A thin plastic shell covers the front of a robot's thigh. It needs standoffs that stay with the shell and fasten it to the metal frame. This one serves the upper corners.

- Frame: a flat plate with an M3 thread, square to its face.
- Shell: 2 mm ABS. On the thread's axis its inner face is about 12.5 mm from the plate. It slopes there by about 9°, closer to the plate towards the front, and is slightly curved.
- The shell has a 6.2 mm hole on the same axis, through which an M3 cap screw and its key must pass.
- The shell can't be moulded with features on its inside.
- A tug on the shell may put 100 N on one standoff.
- 40 a year, indoors.

Its far end must follow a sloping, curved shell, and only 40 a year are needed. Printing in PA12 gives that face directly, with no mould and no fitting by hand.

The boss is a 13 mm post whose top copies the shell's inner surface, 0.15 mm short of it for adhesive. The bonded ring, 13 mm outside and 6.2 inside, has an area of about 100 mm², so a 100 N tug puts only 1 MPa on the glue.

The 6.2 mm bore continues the shell's hole down to a 2 mm floor with a 3.4 mm clearance hole. The screw's head clamps that floor flat against the plate, so tightening it doesn't pull on the thin shell. An M3 × 8 then reaches 6 mm into the thread.

CAD program (CadQuery, mm):

```python
"""Thigh boss A. Bonded inside a shell; its screw is reached through a small hole."""

import math
from itertools import accumulate
import cadquery as cq

CLEARANCE = {2: 2.2, 2.5: 2.7, 3: 3.4, 4: 4.5, 5: 5.5, 6: 6.6, 8: 9}
FORK_X = 41
NOSE = 8  # the output face stands so far before the housing
THIGH_X, THIGH_T = FORK_X + NOSE, 9
SHELL = 2
GLUE_LINE = 0.15
THIGH_ROWS = [(*row, 5, 3) for row in [(-375, 64, 58, 34), (-335, 66, 64, 46), (-240, 74, 76, 86), (-145, 78, 80, 116), (-40, 74, 74, 122), (55, 65, 56, 100)]]
BOSS_D, BOSS_HOLE, BOSS_FLOOR = 13, 6.2, 2


def polar(radius, angle):
    return radius * math.cos(math.radians(angle)), radius * math.sin(math.radians(angle))


def even(rows, count):
    """Rows at even steps, on curves that pass through the given ones and never overshoot them."""
    steps = [math.hypot(b[0] - a[0], max(abs(v - u) for u, v in zip(a[1:4], b[1:4]))) for a, b in zip(rows, rows[1:])]
    rates = [[(v - u) / h for u, v in zip(a, b)] for a, b, h in zip(rows, rows[1:], steps)]
    slopes = [rates[0], *([2 * p * q / (p + q) if p * q > 0 else 0 for p, q in zip(a, b)] for a, b in zip(rates, rates[1:])), rates[-1]]
    starts, out = [0, *accumulate(steps)], []
    for i in range(count):
        s = i * starts[-1] / (count - 1)
        k = max(j for j in range(len(steps)) if starts[j] <= s)
        t, h = (s - starts[k]) / steps[k], steps[k]
        out.append([(1 + 2 * t) * (1 - t) ** 2 * a + t * (1 - t) ** 2 * h * p + t * t * (3 - 2 * t) * b + t * t * (t - 1) * h * q for a, b, p, q in zip(rows[k], rows[k + 1], slopes[k], slopes[k + 1])])
    return out


def skin_point(row, angle):
    z, width, front, _, n, draft = row
    c, s = polar(1, angle)
    reach = (abs(c) ** n + abs(s) ** n) ** (-1 / n)
    depth = front * s * reach
    return cq.Vector(-(width - depth * math.tan(math.radians(draft))) * c * reach, -depth, z)


def skin(rows, inset=0, count=20):
    """What lies so far inside the front half of a smooth body through rows. It has draft and runs a little past y = 0."""
    angles = [-7.5 + 7.5 * k for k in range(27)]
    rows, wires = even(rows, count), []
    for k, row in enumerate(rows):
        below, above, points = rows[max(k - 1, 0)], rows[min(k + 1, count - 1)], []
        for angle in angles:
            across = skin_point(row, angle + 1) - skin_point(row, angle - 1)
            normal = across.cross(skin_point(above, angle) - skin_point(below, angle)).normalized()
            if k in (0, count - 1):
                normal = cq.Vector(normal.x, normal.y, 0) * (1 / (1 - normal.z**2))
            points.append(skin_point(row, angle) - normal * inset)
        curve = cq.Edge.makeSpline(points, parameters=list(range(len(points))))
        beyond = [cq.Vector(p.x, 30, p.z) for p in (points[-1], points[0])]
        corners = [points[-1], *beyond, points[0]]
        wires.append(cq.Wire.assembleEdges([curve, *(cq.Edge.makeLine(p, q) for p, q in zip(corners, corners[1:]))]))
    return cq.Solid.makeLoft(wires)


# The foot of the boss on the frame, with x towards the slope of the shell; its height; and the room inside that shell
foot, way = cq.Vector(THIGH_X + THIGH_T, -43, -72), cq.Vector(1, 0, 0)
room = skin(THIGH_ROWS, SHELL)
wall = cq.Workplane(obj=room).faces("<Y").val()
inside = cq.Edge.makeLine(foot, foot + way * 100).intersect(room)
hit = max((v.Center() for v in inside.Vertices()), key=lambda p: p.x)
normal = wall.normalAt(hit)
seat = cq.Plane(foot + way * GLUE_LINE, normal - way * normal.dot(way), way)

top = (hit - foot).Length + 2 * BOSS_D
boss = (
    cq.Workplane("XY")
    .circle(BOSS_D / 2)
    .extrude(top)
    .faces(">Z")
    .workplane()
    .cboreHole(CLEARANCE[3], BOSS_HOLE, top - BOSS_FLOOR)
)

result = boss.intersect(cq.Workplane(obj=room.moved(cq.Location(seat).inverse)))
```
